We need one compound gear that fits four small gearboxes in a floor robot: two wheel drives, the roller drive and the side brush drive. That makes 2 million a year.

Heights in mm from the gearbox floor; the lid is at 9.7.
- It turns on a fixed 2 mm steel pin, whose foot stands in a boss 4.6 across and 1.3 high.
- It is driven between z 5 and 9 by a PA6 pinion: module 0.6, 12 teeth, shift +0.3, 18.6 away.
- It drives PA6 wheels between z 0.7 and 4.6: module 0.8, shift −0.3, with 44 teeth at 22.4, 38 at 20 or 34 at 18.4.

The wheel drive is the worst: up to 0.8 N m at the 44-tooth wheel for a moment, 0.2 N m for hours. The boxes are greased once.

The centre distances settle the teeth. At 18.6 with module 0.6 the wheel has 50; at 22.4, 20 and 18.4 with module 0.8 the pinion has 12 each time. Shifts of −0.3 and +0.3 match the partners and strengthen the small pinion.

All partners are PA6, so I mould this gear in acetal; the unlike pair runs well with little grease.

The peak tooth force is 0.8 N m / 17.6 mm = 45 N. Over 3.9 of common width, with a form factor of about 0.3, that bends the pinion's teeth with 45 / (3.9 × 0.8 × 0.3) = 48 MPa for a moment, and 12 MPa in steady running. Acetal bears both.

The bore is 2.1 on the 2 mm pin. A 5.2 recess at the foot clears the pin's boss. The hub ends at 9.6, which leaves 0.1 under the lid. The wheel's web is cored from both faces to 2.2, and a groove round the hub thins the middle, so that the rim shrinks evenly and stays round.

CAD program (CadQuery, mm):

```python
"""Second gear."""

import math
import cadquery as cq

SECOND_WHEEL = (0.6, 50, -0.3)
SECOND_PINION = (0.8, 12, 0.3)
LOW, HIGH = (0.7, 4.6), (5, 9)
CASE_DEPTH = 9.7
GEAR_PIN = 2
PIN_BOSS = (4.6, 1.3)


def toward(start, length, angle):
    return start[0] + length * math.cos(math.radians(angle)), start[1] + length * math.sin(math.radians(angle))


def tip(gear):
    return gear[0] * (gear[1] / 2 + 1 + gear[2])


def ring(inner, outer, z0, z1):
    return cq.Workplane("XY", origin=(0, 0, z0)).circle(outer / 2).circle(inner / 2).extrude(z1 - z0)


def teeth(module, count, shift):
    """A 20 degree involute outline, with backlash; a tooth points along +x."""
    pressure = math.radians(20)
    base, top, root = module * count / 2 * math.cos(pressure), tip((module, count, shift)), module * (count / 2 - 1.25 + shift)
    middle = base + (top - base) * 0.45

    def involute(angle):
        return math.tan(angle) - angle

    def half(r):
        return math.degrees((math.pi / 2 + 2 * shift * math.tan(pressure) - 0.09) / count + involute(pressure) - involute(math.acos(min(base / r, 1))))

    def at(r, way, tooth):
        return toward((0, 0), r, tooth * 360 / count + way * half(r))

    outline = cq.Workplane("XY").moveTo(*at(root, -1, 0))
    for k in range(count):
        if k:
            outline = outline.lineTo(*at(root, -1, k))
        outline = (
            outline.lineTo(*at(base, -1, k))
            .threePointArc(at(middle, -1, k), at(top, -1, k))
            .lineTo(*at(top, 1, k))
            .threePointArc(at(middle, 1, k), at(base, 1, k))
            .lineTo(*at(root, 1, k))
        )
    return outline.close()


def gear_wheel(gear, level, hub):
    """A toothed rim on a web, cored from both faces."""
    rim = 2 * tip(gear) - 4.5 * gear[0] - 3.2
    return (
        teeth(*gear)
        .extrude(level[1] - level[0])
        .translate((0, 0, level[0]))
        .cut(ring(hub, rim, level[0] - 1, level[0] + 0.9))
        .cut(ring(hub, rim, level[1] - 0.9, level[1] + 1))
    )


def gear_hub(body, d=4.4):
    """From the pin's boss to the case's lid."""
    foot = PIN_BOSS[1] + 0.1
    r, lead = (GEAR_PIN + 0.1) / 2, 0.3
    hub = cq.Workplane("XY", origin=(0, 0, foot)).circle(d / 2).extrude(CASE_DEPTH - 0.1 - foot)
    boss_hole = cq.Workplane("XY").circle((PIN_BOSS[0] + 0.6) / 2).extrude(foot)
    pin_hole = (
        cq.Workplane("XZ")
        .polyline([(0, foot), (r + lead, foot), (r, foot + lead), (r, CASE_DEPTH), (0, CASE_DEPTH)])
        .close()
        .revolve(360, (0, 0, 0), (0, 1, 0))
    )
    return body.union(hub).cut(boss_hole).cut(pin_hole)


pinion = teeth(*SECOND_PINION).extrude(HIGH[0] - LOW[0] + 0.1).translate((0, 0, LOW[0] - 0.1))
gear = (
    gear_wheel(SECOND_WHEEL, HIGH, 2 * tip(SECOND_PINION) + 0.4)
    .union(pinion)
    .cut(ring(5.4, 13, HIGH[1] - 1.6, CASE_DEPTH))
)

result = gear_hub(gear)
```
